The main switch of an indoor robot stands above its steel floor plate and needs a support; 500 a year. Take the switch's axis on the plate's top as datum, x outward, y rearward. The switch's panel face lies 42 mm up. Its 16 mm threaded bush has a flat 7 mm from the axis, facing +x, and its body below the panel is 28 mm across and 22 mm long. A floor sensor lies beneath: x −11 to 29, y −10 to 10, up to 13 mm high. The plate has M4 threads at (−29, −18) and (−29, −4). From 15 mm up, a structural bar fills everything inboard of x = −22; it is fitted after the support. A hand may press the knob with 50 N. The air is dry.

The sensor takes the floor under the switch, so the support has to stand inboard and reach over. I fold a 2 mm galvanised strip, 28 mm wide, into a step: a foot under the bar, a leg and a top. It needs no tool and no later coating.

The leg lies from x = −19 to −17, which leaves 3 mm to the bar and 3 mm to the switch body. The top ends in a 26 × 24 mm pad centred on the switch, because the screws sit further forward than the switch does. The hole is 16.2 mm with a flat at 7.1 mm, so the switch cannot turn with its knob.

Pressing with 50 N at 18 mm from the leg's middle gives 0.9 N·m. On a section of 28 × 2 mm that is 48 MPa, well within mild sheet. The foot's holes are 5 mm for M4, which takes up the scatter of the folds.

The part in CadQuery (millimetres):

```python
"""Switch bracket. z = 0 is the plate's top; the switch's axis, the brief's datum, stands at x = 92, y = 403. Heights in SWITCH_AT and FLOOR count from the room's floor."""

import math

import cadquery as cq

CLEAR = {3: 3.4, 4: 4.5, 5: 5.5, 6: 6.6, 8: 9}
SKIRT_Z = 26
CHASSIS_T = 12
FLOOR = SKIRT_Z + CHASSIS_T
SWITCH_AT = (92, 403, 80)
SWITCH_FLAT = 7
SWITCH_HOLE = 16.2
SWITCH_STRIP, SWITCH_STEP, SWITCH_PAD, SWITCH_SCREWS = (378, 406), (55, 74), (26, 24), [(63, 385), (63, 399)]  # the bracket: its span in y, its toe and leg in x, its top
BRACKET_T = 2

SWITCH_H = SWITCH_AT[2] - FLOOR


def switch_hole(plane):
    """A 16 mm panel hole with a flat."""
    r, flat = SWITCH_HOLE / 2, SWITCH_FLAT + 0.1
    h = math.sqrt(r**2 - flat**2)
    return plane.moveTo(flat, -h).lineTo(flat, h).threePointArc((-r, 0), (flat, -h)).close()


t, (y0, y1), (toe, leg), (x, y, _) = BRACKET_T, SWITCH_STRIP, SWITCH_STEP, SWITCH_AT
inner, outer = t, 2 * t  # bend radii

strip = (
    cq.Workplane("XZ", origin=(0, y0, 0))
    .moveTo(toe, 0)
    .lineTo(leg + t / 2 - outer, 0)
    .tangentArcPoint((outer, outer))
    .lineTo(leg + t / 2, SWITCH_H - t - inner)
    .tangentArcPoint((inner, inner))
    .lineTo(x, SWITCH_H - t)
    .lineTo(x, SWITCH_H)
    .lineTo(leg - t / 2 + outer, SWITCH_H)
    .tangentArcPoint((-outer, -outer))
    .lineTo(leg - t / 2, t + inner)
    .tangentArcPoint((-inner, -inner))
    .lineTo(toe, t)
    .close()
    .extrude(-(y1 - y0))
)

pad = (
    cq.Workplane("XY", origin=(x, y, SWITCH_H - t))
    .box(*SWITCH_PAD, t, centered=(True, True, False))
    .edges("|Z")
    .fillet(3)
)

hole = switch_hole(cq.Workplane("XY", origin=(x, y, SWITCH_H))).extrude(-t)

bracket = (
    strip.union(pad)
    .cut(hole)
    .copyWorkplane(cq.Workplane("XY", origin=(0, 0, t)))
    .pushPoints(SWITCH_SCREWS)
    .hole(CLEAR[4] + 0.5, t)
)

result = bracket
```
